Over the inner plugs of a fibre enclosure goes a small lid of its own, so that they can be bared without opening the rest; 4,000 a year, for indoor use. From the case's rear face and underside, it starts just ahead of a cover that ends at 159.4 mm, runs to the front face at 200 and lies flush at 43.3, resting at 42.09 on the 8 mm wide side flanges, with the front panel's flange 0.2 mm lower from 192 to 200. One M3 screw holds it to each case side (426.78 mm apart) at 167 mm from the rear and 31 up; from 174.8 forward the sides are covered by rack ears, the plugs below reach 32 mm up, and people may lean on the lid with 100 N.

The rack ears set the outline. The skirts can only reach the case's sides behind them, so they are 14 mm long and end at 174, 0.8 mm short of the ears. Ahead of that the top runs on as a flat plate 425.2 mm wide, narrower than the case, and the front panel's flange, 0.2 mm below, supports its front edge when it is pressed.

The rear edge has no such support between the side flanges, so it gets a lip folded 8 mm down. The lip ends 35.3 mm up, clear of the plugs, but alone it would yield under 100 N at its middle (470 MPa, where DC01 may yield from 140) and sag some 4.6 mm, onto the plugs. So a Z of the same sheet, 8 mm deep with 10 mm flanges and as long as the lip, is spot-welded under the top just ahead of the lip, its lower flange pointing back to it and ending 3 mm short, to let the powder in. That brings the stress to about 90 MPa and the sag to 1 mm, and the Z's foot, 34.1 mm up, stays clear of the plugs.

I use 1.21 mm DC01, which fills the height between the flanges and the flush top. It is turret punched, folded, spot-welded and powder coated. The skirts clear the sides by 0.4 mm before coating, and their 4 mm holes give the M3 screws room for error across the bends. Cut rims are broken 0.3 mm.

The model, in FreeCAD:

```python
"""Front strip."""

import FreeCAD as App
import Part
from FreeCAD import Vector

WIDTH, DEPTH, HEIGHT = 430, 200, 43.3   # with its coats, under the 43.65 of EIA-310
SHEET = 1.21                            # 18 gauge; the inside radius of a bend is one thickness
BEND = 2 * SHEET                        # outside radius
EDGE_BREAK = 0.3                        # the cut rims are brushed on both sides, in the flat
FRONT_STRIP = 40
SKIRT, STRIP_SKIRT = 20, 14             # how far the skirts hang down, and their length from the rear edge, which ends behind the ears
LIP = 8
LIP_X = 204
RELIEF_W, RELIEF_L = 1.5, 3.1           # slots at the ends of the lips
STIFFENER_H, STIFFENER_W = 8, 10        # depth and flanges of the Z under the top
STIFFENER_GAP = 3                       # from the lip to its lower flange, to let the powder in
WELD = 0.05                             # how far the Z is drawn into the top, so that they make one solid
STRIP_FROM = DEPTH - FRONT_STRIP
WIDE = {3: 4}                           # thread: clearance hole across bends
SKIRT_SCREW_Z = 31
STRIP_SCREWS = [(STRIP_FROM + STRIP_SKIRT / 2, SKIRT_SCREW_Z)]

LEFT, RIGHT, REAR = Vector(-1, 0, 0), Vector(1, 0, 0), Vector(0, -1, 0)


def block(width, depth, height, y, z):
    """A block centred across the case, with its rear at y and its underside at z."""
    return Part.makeBox(width, depth, height, Vector(-width / 2, y, z))


def rounded(box, radius, sides):
    """A block with its upper edges rounded on the given sides."""
    top = box.BoundBox.ZMax
    centre = box.CenterOfMass
    edges = [
        edge for edge in box.Edges
        if edge.CenterOfMass.z > top - 0.01
        and any((edge.CenterOfMass - centre).dot(side) > 0.01 for side in sides)
    ]
    return box.makeFillet(radius, edges)


def angle(depth, height, y, z):
    """A strip as long as the lip, bent down along its rear edge."""
    outside = block(2 * LIP_X, depth, height, y, z)
    inside = block(2 * LIP_X, depth - SHEET, height - SHEET, y + SHEET, z)
    return rounded(outside, BEND, [REAR]).cut(rounded(inside, SHEET, [REAR]))


def brushed(sheet):
    """A section of a blank with the edges of its rim broken."""
    # the cut rim of a folded blank is one thickness wide
    rim = [
        face for face in sheet.Faces
        if isinstance(face.Surface, Part.Plane)
        and face.Area < SHEET * face.OuterWire.Length / 2
    ]
    edges = [edge for face in rim for edge in face.Edges if abs(edge.Length - SHEET) > 0.01]
    return sheet.makeChamfer(EDGE_BREAK, edges)


# the top of the case with both its skirts
outside = block(WIDTH, STRIP_SKIRT, SKIRT, STRIP_FROM, HEIGHT - SKIRT)
inside = block(WIDTH - 2 * SHEET, STRIP_SKIRT, SKIRT - SHEET, STRIP_FROM, HEIGHT - SKIRT)
hood = rounded(outside, BEND, [LEFT, RIGHT]).cut(rounded(inside, SHEET, [LEFT, RIGHT]))
relief = block(2 * (LIP_X + RELIEF_W), 2 * RELIEF_L, SHEET, STRIP_FROM - RELIEF_L, HEIGHT - SHEET)

lip = angle(STRIP_SKIRT, LIP, STRIP_FROM, HEIGHT - LIP)
strip = brushed(hood.cut(relief).fuse(lip).removeSplitter())

# ahead of the skirts the top runs on flat, between the ears
top_depth = FRONT_STRIP - STRIP_SKIRT / 2
top = block(WIDTH - 2 * BEND, top_depth, SHEET, DEPTH - top_depth, HEIGHT - SHEET)
strip = strip.fuse(brushed(top)).removeSplitter()

# a Z spot-welded under the top stiffens the rear edge; its lower half is the upper one turned over
web = STRIP_FROM + STIFFENER_GAP + STIFFENER_W
middle = HEIGHT - SHEET + WELD - STIFFENER_H / 2
half = angle(STIFFENER_W, STIFFENER_H / 2, web, middle)
turned = half.rotated(Vector(0, web + SHEET / 2, middle), Vector(1, 0, 0), 180)
stiffener = half.fuse(turned).removeSplitter()
strip = strip.fuse(brushed(stiffener)).removeSplitter()

screws = [
    Part.makeCylinder(WIDE[3] / 2, 2 * WIDTH, Vector(-WIDTH, y, z), Vector(1, 0, 0))
    for y, z in STRIP_SCREWS
]

result = strip.cut(screws)
Part.show(result)
```
